Wash water must not run into a spray drone's tail where the plastic battery guide passes through the rear cover, so a seal goes between the cover's flat top and the guide's flange, which screws hold 1 mm above it, on bosses of the cover. Just under the flange the guide's sleeve measures 102.5 x 166.7 mm; behind it the flange reaches only 4.7 mm further, and the nearest screws, 2.9 mm in diameter, in bosses 6.15 mm across at the foot, have their centres 8.9 mm ahead of the sleeve and 7.7 mm to its sides. The sleeve's two rear corners are rounded to 6 mm; the hole in the cover is 0.4 mm larger than the sleeve all round, and its corners are square. The seal stays in place when the guide is taken out, and 2,000 a year are needed.

The gap is only 1 mm and the plastic flange is thin, so the seal has to close under little force. Closed-cell foam does that and takes up no water. At 1.5 mm free, it is squeezed by a third, which allows for some warp in the two mouldings.

The frame follows the sleeve's four sides, with an opening of 102.5 x 166.7 mm. Its width is 4.5 mm all round: the flange behind the sleeve allows 4.7 mm, and this also stays inside the screws and their bosses, so no hole has to pierce the seal. It clears the bosses at the sides by only 0.1 mm; if it is stuck on slightly askew, the soft foam gives way beside them. The outer corners have a 2 mm radius and the inner ones 0.5 mm, which keeps them close to the square corners of the cover's hole.

It is cut in one piece on a steel-rule die, so there is no joint to leak. Adhesive on one face keeps it on the cover.

The model, in CadQuery:

```python
"""Guide gasket.

x points to the tail and, like y, counts from the middle of the drone; z = 0 is the cover's flat top.
"""

import math
import cadquery as cq


def tan(degrees):
    return math.tan(math.radians(degrees))


SEAM_T = 1.5
SEAM_W = 4.5
BAY_X, BAY_Y, BAY_SEAT = (161.2, 257), 80, 500
GUIDE_WALL = 2.5
GUIDE_FOOT = 420
GUIDE_DRAFT = 0.6

grow = GUIDE_WALL + (BAY_SEAT - GUIDE_FOOT) * tan(GUIDE_DRAFT)
GUIDE_NECK = (BAY_X[1] - BAY_X[0] + 2 * grow, 2 * BAY_Y + 2 * grow)  # the sleeve, under its flange
plan = (GUIDE_NECK[0] + 2 * SEAM_W, GUIDE_NECK[1] + 2 * SEAM_W)
thickness = SEAM_T
radii = (2, 0.5)

middle = cq.Workplane("XY", origin=(sum(BAY_X) / 2, 0, 0))
opening = middle.rect(*GUIDE_NECK).extrude(thickness).edges("|Z").fillet(radii[1])

result = (
    middle.rect(*plan)
    .extrude(thickness)
    .edges("|Z")
    .fillet(radii[0])
    .cut(opening)
)
```
